We need the hub for the main wheels of a 20 g indoor airplane. It turns freely on a fixed steel axle, 0.6 mm in diameter. Measured outward from the leg's centre line, the leg's bend ends and the straight axle begins at 1.2 mm; a retainer, 1.2 mm in diameter, starts at 4.45 mm. The wheel's middle lies at 2.6 mm.

A foam tyre is glued round the hub. It is 4 mm wide, 16 mm outside and 6.8 mm in the bore, and it stretches on.

A landing puts 0.5 N on each wheel. At 4 m/s the wheel turns at about 4,800 rpm, but only for a second or two. Floors are dry and dusty, and nobody will oil it. We build 10,000 a year.

At 0.5 N the bearing is hardly loaded: spread over 0.6 x 2.8 mm it is 0.3 MPa. A plain bore in moulded ABS will do, with no separate bush.

The bore is 0.8 mm, which leaves 0.2 mm of play for dust. The hub is 3.4 mm long and its bore is parallel for 2.8 mm, which limits the wheel's tilt to about 0.2 / 2.8, or 4 degrees. Its outer face stands 0.15 mm short of the retainer. Both mouths of the bore are chamfered, so the inner one passes over the start of the leg's bend.

The rim is 7 mm in diameter, so the tyre's 6.8 mm bore grips while the glue sets. The tyre overhangs it by 0.3 mm on each side, and foam meets the floor first.

Both faces are dished by 0.9 mm, leaving a 1.6 mm web between a 0.9 mm rim and a 2.6 mm boss. The hub is the same from both sides, so it can't be fitted wrongly. The mould parts through the web, and the gate sits on the rim, where the tyre hides it.

The model, in CadQuery:

```python
"""Wheel hub. The axle runs along z, and z = 0 is the wheel's middle, 2.6 mm outward from the leg's centre line."""

import cadquery as cq

GLUE = 0.1  # here only a tolerance, for picking the corners at the bottom of the dishes
RUN = 0.2  # play of a pin in a moulded bearing
MOUTH = 0.3  # depth of the chamfer at each mouth of the bore
LEAD_IN = 0.2  # half of it is the width of that chamfer, twice it the fillet radius in the dishes
LEG_WIRE = 0.6
HUB_D, HUB_BOSS, HUB_RIM, HUB_DISH, HUB_L = 7, 2.6, 0.9, 0.9, 3.4

hole, rim, web = (LEG_WIRE + RUN) / 2, HUB_D / 2 - HUB_RIM, HUB_L / 2 - HUB_DISH
hub = (
    cq.Workplane("XZ")
    .polyline([
        (hole, 0), (HUB_D / 2, 0), (HUB_D / 2, HUB_L / 2), (rim, HUB_L / 2), (rim - HUB_DISH / 3, web), (HUB_BOSS / 2 + HUB_DISH / 3, web),
        (HUB_BOSS / 2, HUB_L / 2), (hole + LEAD_IN / 2, HUB_L / 2), (hole, HUB_L / 2 - MOUTH),
    ])
    .close()
    .revolve(360, (0, 0, 0), (0, 1, 0))
    .edges("%CIRCLE")
    .filter(lambda edge: abs(edge.Center().z - web) < GLUE)
    .fillet(LEAD_IN * 2)
    .mirror("XY", union=True)
)

result = hub
```
